Cover the inner side of a prosthetic shin, from just under the knee to the tube above the ankle. From the knee axis and the leg's mid-plane: frame walls stand 23 mm out, with 3.1 mm holes 3 behind and 72 below, and 5 behind and 173 below. The outer cover meets this one on the mid-plane and brings three 2.9 mm tapping screws: 56.5 behind and 127 below, 31.3 ahead and 141 below, 29.5 behind and 196 below. Electronics reach 37 ahead down to 114 below, and leads 31 out. The knee's damper, 17 out, swings as far as 52 behind at 87 below and 49 behind at 127 below, and the tube's clamp reaches 29 behind from 214 to 240 below. A 30 mm tube leaves at 252 below. At full bend the thigh socket slopes from 52 behind and 45 below to 106 behind and 99 below. Trousers allow 45 mm out and 120 in depth. It is knocked daily, comes off for repair, and 500 are made a year.

It is seen, knocked and taken off again, so it is moulded in PC-ABS, which is tough and needs no paint. The wall is nominally 1.8 mm, and its slightly bulging facets meet in creases that stiffen it. The hollow follows each of these creases, which keeps the side facet at about 1.8 mm over its whole height. A simpler hollow that cut past the facet's front crease would let it run from 1.7 mm at the rear crease to about 3.2 mm at the front one, 150 to 172 mm below the knee axis, and sink marks would show there. It would still be about 2.9 mm thick at 132 below and 2.8 mm at 197 below.

It stays within about 40 mm of the mid-plane and is 108 mm deep at the calf. The upper edge drops steeply toward the back, which leaves room for the thigh at full bend. At the bottom it closes round the tube with half a millimetre to spare.

Two pegs, 3 mm across on wider shoulders, enter the frame's holes. They place the shell and hold it off the frame. Three bosses reach to the mid-plane with pilot holes for the other half's screws, so no screw head shows on this side.

All bosses, pegs and walls draw off sideways. The edges slope by up to 3 degrees where the mould shuts, so it closes without scraping.

The model, in CadQuery:

```python
"""Inner shell."""

from math import hypot, radians, tan
import cadquery as cq

Y, Z = cq.Vector(0, 1, 0), cq.Vector(0, 0, 1)

WALL_HALF = 23
TUBE_D = 30
SHELL_PEGS, PEG_D = [(-3, -72), (-5, -173)], 3
SHELL_WALL, SHELL_END, CROWN, SHUT_OFF = 1.8, -252, 1, 3
SHELL_ROWS = [
    (-30, 40.5, 22, 20, 35.5, 0.1, -16, 36, -42, 22),
    (-62, 41.5, 21, 16, 37, 0.1, -18, 37.5, -51, 20),
    (-82, 43, 20, 12, 38.5, 0.1, -20, 39, -58, 18),
    (-119, 41, 19, 12, 38.5, 0.3, -20, 39.5, -65, 15),
    (-132, 39.3, 18.4, 16, 36.6, 0.9, -19.5, 38.8, -65, 14),
    (-150, 36.5, 17.5, 19.5, 34, 1.3, -18, 37, -59.5, 13),
    (-172, 32.8, 16.5, 21.5, 30.5, 1.3, -16, 34, -47.5, 12),
    (-197, 28.5, 14.5, 21.5, 25.5, 1, -14, 31, -38, 11),
    (-211, 26, 13.5, 20.5, 23, 0.6, -13, 29.5, -35, 11),
    (-221, 24.3, 12.5, 19, 21.5, 0.2, -12, 28.5, -39, 11),
    (-242, 20.6, 11, 15.5, 19, 0.1, -10.5, 26, -36, 11),
    (-256, 15.5, 9, 11, 16, 0.1, -10, 21, -23, 8),
]
SHELL_SIDE = [(60, -47.9), (-15, -37.3), (-21, -43.5), (-26.5, -60), (-38, -81), (-52, -99.5), (-75, -127), (-75, SHELL_END - 0.5), (60, SHELL_END - 0.5)]
SHELL_SCREWS, SHELL_BOSS_D = [(-56.5, -127), (31.3, -141), (-29.5, -196)], 7  # from the outer side


def rectangle(u0, u1, v0, v1):
    return [(u0, v0), (u1, v0), (u1, v1), (u0, v1)]


def inset(corners, by):
    """An anticlockwise polygon with each side moved inward, by one distance for each side."""
    sides = [(cq.Vector(*b) - cq.Vector(*a)).normalized() for a, b in zip(corners, corners[1:] + corners[:1])]
    moved = []
    for k, corner in enumerate(corners):
        p, q = sides[k - 1], sides[k]
        shift = (q * by[k - 1] - p * by[k]) * (1 / p.cross(q).z)
        moved.append((corner[0] + shift.x, corner[1] + shift.y))
    return moved


def faired(rows, count):
    """Rows at even steps, on curves that pass through the given ones without overshooting them."""
    steps = [hypot(b[0] - a[0], max(abs(v - u) for u, v in zip(a[1:], b[1:]))) for a, b in zip(rows, rows[1:])]
    rates = [[(v - u) / h for u, v in zip(a, b)] for a, b, h in zip(rows, rows[1:], steps)]
    slopes = [rates[0], *([2 * p * q / (p + q) if p * q > 0 else 0 for p, q in zip(a, b)] for a, b in zip(rates, rates[1:])), rates[-1]]
    out = []
    for i in range(count):
        s, k = i * sum(steps) / (count - 1), 0
        while k < len(steps) - 1 and s > steps[k]:
            s, k = s - steps[k], k + 1
        t, h = s / steps[k], steps[k]
        out.append([(1 + 2 * t) * (1 - t) ** 2 * a + t * (1 - t) ** 2 * h * p + t * t * (3 - 2 * t) * b + t * t * (t - 1) * h * q for a, b, p, q in zip(rows[k], rows[k + 1], slopes[k], slopes[k + 1])])
    return out


def shell_section(z, front, front_half, flute, flute_y, flute_depth, crease, crease_y, calf, calf_half, wall=0):
    """Half a section of the shin shell: crowned facets that meet in creases."""
    corners = [(front + CROWN, 0), (front, front_half), (flute + 1.6, flute_y - 0.7 - flute_depth), (flute, flute_y), (crease, crease_y), (calf, calf_half), (calf - CROWN, 0)]
    crowns = [0.2, 0.8 * CROWN, 0, 2 * CROWN, 2 * CROWN, 0.2]
    if wall:
        # The two sides that meet at the flute's foot run nearly in line at some heights, so both must move in equally
        corners = inset(corners, [wall, wall * 1.03, wall * 1.03, wall, wall * 1.1, wall * 1.1, -1])
    points = [cq.Vector(x, y, z) for x, y in corners]
    facets = [cq.Edge.makeBezier([a, (a + b) * 0.5 + (b - a).cross(Z).normalized() * crown, b]) for a, b, crown in zip(points, points[1:], crowns)]
    return cq.Wire.assembleEdges([*facets, cq.Edge.makeLine(points[-1], points[0])])


def shell_body(wall=0):
    return cq.Solid.makeLoft([shell_section(*row, wall) for row in faired(SHELL_ROWS, 36)])


def shell_trim(floor=0):
    """The shell's edges seen from the side, with the draft at which the mould shuts."""
    corners = rectangle(-90, 90, SHELL_END - 0.5 + floor, 0) if floor else SHELL_SIDE
    ends = (0, 2) if floor else (0, len(corners) - 2)
    levels = []
    for y in (-2, 45):
        draft = [y * tan(radians(1)) if k in ends else (y - WALL_HALF) * tan(radians(SHUT_OFF)) for k in range(len(corners))]
        levels.append(cq.Wire.makePolygon([cq.Vector(x, y, z) for x, z in inset(corners, draft)], close=True))
    return cq.Solid.makeLoft(levels, True)


def shell_room():
    """The hollow of a shell half, less its bosses and pegs."""
    mouth, end = 1.2, 1
    room = (
        cq.Workplane(obj=shell_body(SHELL_WALL))
        .intersect(cq.Workplane(obj=shell_trim(SHELL_WALL)))
        .union(cq.Workplane("XY", origin=(0, 0, SHELL_END - 5)).circle((TUBE_D + 1) / 2).extrude(12))
    )
    for x, z in SHELL_SCREWS:
        boss = (
            cq.Workplane("XY", origin=(x, 0, z))
            .polyline([(mouth, -1), (SHELL_BOSS_D / 2, -1), (SHELL_BOSS_D / 2 + 0.5, 40), (end, 40)])
            .close()
            .revolve(360, (0, 0, 0), (0, 1, 0))
        )
        room = room.cut(boss)
    for x, z in SHELL_PEGS:
        room = room.cut(cq.Workplane(obj=cq.Solid.makeCone(4.4 / 2, 5 / 2, 20, cq.Vector(x, WALL_HALF, z), Y)))
        room = room.cut(cq.Workplane(obj=cq.Solid.makeCone((PEG_D - 0.15) / 2, PEG_D / 2, 3.5, cq.Vector(x, WALL_HALF - 3.5, z), Y)))
    return room


shape = (
    cq.Workplane(obj=shell_body())
    .intersect(cq.Workplane(obj=shell_trim()))
    .cut(shell_room())
)

result = shape.mirror("XZ")
```
